Each arm lever of a gait trainer rocks on a fixed axle. A foot bar hangs from its lower end, and a telescoping handle stands in its top. This is the lever's main member.

Datum: the pivot, with its axis across the machine.

- A steel hub, 25 mm outside and 55 long, is welded in across the pivot.
- Below, a steel fork is welded on. Its pin is 96 mm ahead and 335 below. The fork's stem leans 32° from upright, and its crown is a cylinder of 16.25 mm radius, its axis fore and aft to the stem, 49.75 mm above the pin.
- The upper end is upright and stops 208 mm up. A slit sleeve, 27.9 mm outside and 70 long, stands in it, and a quick-release collar for a 32 mm tube closes on it there. The handle's lower end stands 90 to 138 mm above the pivot.
- Loads: 200 N sideways on the grip, up to 735 mm above the pivot and there up to 303 mm behind the tube's axis; 370 N down at the fork.
- 600 a year, indoors.

Collar and sleeve call for a tube of 32 mm with a 28 mm bore. In S235 it bends, welds and powder coats well.

Sideways pull rules the strength. Just above the hub the bending stress is 200 × 722 / 1,330 = 109 MPa. The grip stands behind the tube, so the same pull also twists it: 200 × 303 / 2,660 = 23 MPa of shear. Together they make √(109² + 3 × 23²) = 116 MPa, against 235. The fork's load acts about 36 mm off the curve at most and adds little.

The tube leaves the pivot straight and turns forward by 32° in one bend of 340 mm radius, so it meets the fork in line with its stem. At more than ten diameters the bend keeps the tube round. The straight upper part leaves the handle its full travel.

The foot is coped with a hole saw to the fork's crown, so the weld runs all round on a close fit. The hub sits in a 25.2 mm cross hole.

At the top a slit, 3 mm wide and 40 long, lets the collar close tube, sleeve and handle together. It lies at the rear, near the neutral axis for sideways pulls. Two 3 mm vent holes sit below it.

The part in FreeCAD (millimetres):

```python
"""Lever tube. Slit at the top, like a bicycle's seat tube: the collar closes it and the sleeve on the handle. Its foot is coped to the fork's crown."""

import math
import FreeCAD as App
import Part
from FreeCAD import Vector

X, Y, Z = Vector(1, 0, 0), Vector(0, 1, 0), Vector(0, 0, 1)
LEVER_D = 32
LEVER_WALL = 2
LEVER_TOP = 208
SLIT_W = 3
SLIT_L = 40
VENT_HOLE = 3
VENT_HOLE_DOWN = 45
LEVER_LEG, LEVER_BEND, LEVER_R = 181, 32, 340
LEVER_TANGENT = LEVER_R * math.tan(math.radians(LEVER_BEND / 2))
FORK_T = 5
FORK_GAP = 22.5
FORK_H = 66
COPE_DEPTH = 11
FORK_R = FORK_GAP / 2 + FORK_T
HUB_D = 25

FORK_AT = App.Placement(Vector(0, 0, -LEVER_LEG), App.Rotation(Y, -LEVER_BEND)) * App.Placement(Vector(0, 0, -LEVER_LEG), App.Rotation())


def bent_rod(d):
    """A solid rod along the lever: a straight, a bend towards +X and a straight down to the fork."""
    bend_z = LEVER_TANGENT - LEVER_LEG
    upper = Part.makeCylinder(d / 2, LEVER_TOP - bend_z, Vector(0, 0, bend_z))
    section = Part.Face(Part.Wire(Part.makeCircle(d / 2, Vector(0, 0, bend_z), Z)))
    bend = section.revolve(Vector(LEVER_R, 0, bend_z), Vector(0, -1, 0), LEVER_BEND)
    foot = FORK_H - COPE_DEPTH
    lower = Part.makeCylinder(d / 2, LEVER_LEG - LEVER_TANGENT - foot, Vector(0, 0, foot))
    lower = lower.transformed(FORK_AT.toMatrix())
    return upper.multiFuse([bend, lower]).removeSplitter()


def lever_slit():
    """A clamping slit along Z, round at the bottom and open at the top, on the -X side."""
    w = SLIT_W / 2
    bottom = LEVER_TOP - SLIT_L
    top = LEVER_TOP + 2
    a, b = Vector(0, -w, bottom + w), Vector(0, w, bottom + w)
    c, d = Vector(0, w, top), Vector(0, -w, top)
    outline = Part.Wire([
        Part.Arc(a, Vector(0, 0, bottom), b).toShape(),
        Part.LineSegment(b, c).toShape(),
        Part.LineSegment(c, d).toShape(),
        Part.LineSegment(d, a).toShape(),
    ])
    return Part.Face(outline).extrude(Vector(-LEVER_D, 0, 0))


tube = bent_rod(LEVER_D).cut(bent_rod(LEVER_D - 2 * LEVER_WALL))
tube = tube.cut(Part.makeCylinder((HUB_D + 0.2) / 2, 2 * LEVER_D, Vector(0, -LEVER_D, 0), Y))
tube = tube.cut(Part.makeCylinder(VENT_HOLE / 2, 2 * LEVER_D, Vector(0, -LEVER_D, LEVER_TOP - VENT_HOLE_DOWN), Y))
tube = tube.cut(lever_slit())
cope = Part.makeCylinder(FORK_R, 2 * LEVER_D, Vector(LEVER_D, 0, FORK_H - FORK_R), Vector(-1, 0, 0))
tube = tube.cut(cope.transformed(FORK_AT.toMatrix()))

result = tube.removeSplitter()
Part.show(result)
```
